When a drone's airframe is lowered onto its tank module, two pegs on the left fix its place. This peg, used twice on the right, only leads that side in.

- It hangs under a 2 mm deck, at a 5.3 mm hole that is open from above for an M5 screw.
- It enters a 14 mm round socket in a plastic block, whose mouth widens to 16 mm. The block's top touches the deck's underside. Below the socket there is free depth to 36 mm.
- It must find the mouth from 5 mm aside.
- Once seated, it must leave the socket free to stand 2 mm off centre in any direction, as the tank's width varies.
- It meets pesticide, water and grit, and is seated daily.
- 800 are needed a year.

Free play sets the diameter: 9 mm in a 14 mm socket leaves 2.5 mm all round, more than the 2 mm asked. The tip is 4 mm across. At 5 mm aside its edge lies 7 mm from the socket's centre, still inside the mouth's 8 mm radius.

Between the two, a 14 mm long cone slides the airframe across as it comes down. Above it, 8 mm stay cylindrical. The whole peg is 22 mm long, well within the free depth.

It is turned from 303 stainless bar, which cuts freely and needs no coating that grit would wear off. An M5 thread, 9.5 mm deep, enters from the top face. It ends where the cone has begun, and still leaves 1.7 mm of wall there.

CAD program (build123d, mm):

```python
"""Narrow peg."""

import math
from build123d import *

PEG_D = (13, 9)
PEG_TIP = 4
PEG_L = 22
PEG_TAPER = 14
PEG_TAP = 9.5
PITCH = {3: 0.5, 4: 0.7, 5: 0.8, 6: 1, 8: 1.25}
ADD = Mode.ADD
CUT = Mode.SUBTRACT
Z = Vector(0, 0, 1)


def tan(angle):
    return math.tan(math.radians(angle))


def inset(points, by):
    """The polygon, anticlockwise, with each side moved inward."""
    p = [Vector(*q) for q in points]
    if sum(p[i - 1].cross(p[i]).Z for i in range(len(p))) < 0:
        p.reverse()
    normals = [Z.cross(p[i] - p[i - 1]).normalized() for i in range(len(p))]
    moved = [q + (a + b) * (by / (1 + a.dot(b))) for q, a, b in zip(p, normals, normals[1:] + normals[:1])]
    return [(q.X, q.Y) for q in moved]


def outline(plane, points, r=0):
    with BuildSketch(plane) as sketch:
        Polygon(*inset(points, 0), align=None)
        if r:
            fillet(sketch.vertices(), r)
    return sketch.sketch


def peg(at, way, d, length, draft=0):
    plane = Plane(Vector(at), z_dir=way)
    return Solid.make_cone(d / 2, d / 2 - length * tan(draft), length, plane) if draft else Solid.make_cylinder(d / 2, length, plane)


def holes(places, way, d, depth, draft=0):
    add([peg(at, way, d, depth, draft) for at in places], mode=CUT)


def blind_threads(places, way, d, depth):
    """Tapped holes, their cores drilled two pitches deeper."""
    holes(places, way, d, depth)
    holes(places, way, d - PITCH[d], depth + 2 * PITCH[d])


def turned(profile, plane=Plane.XY, mode=ADD):
    """Revolves (radius, height) points about the plane's normal."""
    section = outline(Plane(plane.origin, plane.x_dir, -plane.y_dir), profile)
    return revolve(section, Axis(plane.origin, plane.z_dir), mode=mode)


d = PEG_D[1]

with BuildPart() as piece:
    turned([(0, 0), (d / 2, 0), (d / 2, PEG_TAPER - PEG_L), (PEG_TIP / 2, -PEG_L), (0, -PEG_L)])
    blind_threads([(0, 0, 0)], -Z, 5, PEG_TAP)

result = piece.part
```
